The hub joins a tunnelling machine's cutting wheel to its drive shaft and passes 34.3 kNm both ways, in sandy slurry; 12 are made a year. From the hub's front face backwards, the shaft has an involute spline of module 6 with 22 teeth from 3 to 78 mm, 144 mm over the tips, then a 114 mm neck that flares with a 12 mm radius into the shoulder of a 170 mm journal at 130 mm, which takes the wheel's thrust. Three steel spokes, 90 mm wide, meet the hub over its whole length with flat ends 105 mm from the axis, at 22°, 142° and 262°; a 170 mm cap closes the front, and a sleeve of about 220 mm follows behind.

Spokes, cap and sleeve are all welded on, so the hub is S355. The spline's flanks can bear it: 34.3 kNm at 66 mm radius is 520 kN, over 22 teeth × 75 mm × 9.5 mm, or 33 MPa if all share.

It starts as hollow bar of 230 mm, faced to 130 mm. At that diameter a flat milled 105 mm from the axis is 94 mm wide, just enough for a 90 mm spoke. Under each flat 32 mm of steel remains outside the spline's roots.

The spline is broached right through, from a 125 mm bore to 145 mm at the roots. At the back an 8 mm chamfer opens the bore to 141 mm. The neck's radius ends at 138 mm, so the hub seats on the shoulder and not on the radius.

CAD program (CadQuery, mm):

```python
"""Wheel hub."""

import math
import cadquery as cq

LEAD_IN = 1
SPOKES = (22, 142, 262)
HUB_FLAT = 105
HUB_D = 230
HUB_L = 130
SPLINE_M = 6
SPLINE_Z = 22
SPLINE_BORE = 125
HUB_CHAMFER = 8


def sin(angle):
    return math.sin(math.radians(angle))


def cos(angle):
    return math.cos(math.radians(angle))


def tan(angle):
    return math.tan(math.radians(angle))


def polar(r, angle):
    return r * cos(angle), r * sin(angle)


def evenly(count):
    return [360 * k / count for k in range(count)]


def gear_outline(module, teeth, thinning, tip, root):
    """Involute teeth of 20 degrees, the first on +x, with flanks as short lines, for a broach."""
    base = module * teeth / 2 * cos(20)

    def half_angle(r):
        roll = math.acos(base / max(r, base))
        return math.degrees((math.pi / 2 - thinning / module) / teeth + tan(20) - math.radians(20) - math.tan(roll) + roll)

    flank = [(r, half_angle(r)) for r in [root + (tip - root) * (k / 4) ** 1.3 for k in range(5)]]
    points = []
    for a in evenly(teeth):
        points += [polar(r, a - half) for r, half in flank]
        points += [polar(r, a + half) for r, half in reversed(flank)]
    return points


def spline_bore():
    r = SPLINE_M * SPLINE_Z / 2
    return gear_outline(SPLINE_M, SPLINE_Z, -0.2, r + SPLINE_M + 0.5, SPLINE_BORE / 2)


bore = cq.Workplane("XY").polyline(spline_bore()).close().extrude(HUB_L)

bore_chamfer = (
    cq.Workplane("XZ")
    .moveTo(0, HUB_L - HUB_CHAMFER - LEAD_IN)
    .lineTo(SPLINE_BORE / 2 - LEAD_IN, HUB_L - HUB_CHAMFER - LEAD_IN)
    .lineTo(SPLINE_BORE / 2 + HUB_CHAMFER, HUB_L)
    .lineTo(0, HUB_L)
    .close()
    .revolve(360, (0, 0), (0, 1))
)

flats = (
    cq.Workplane("XY")
    .polarArray(HUB_FLAT + HUB_D / 2, SPOKES[0], 360, len(SPOKES))
    .rect(HUB_D, HUB_D)
    .extrude(HUB_L)
)

hub = (
    cq.Workplane("XY")
    .circle(HUB_D / 2)
    .extrude(HUB_L)
    .cut(bore)
    .cut(bore_chamfer)
    .cut(flats)
)

result = hub
```
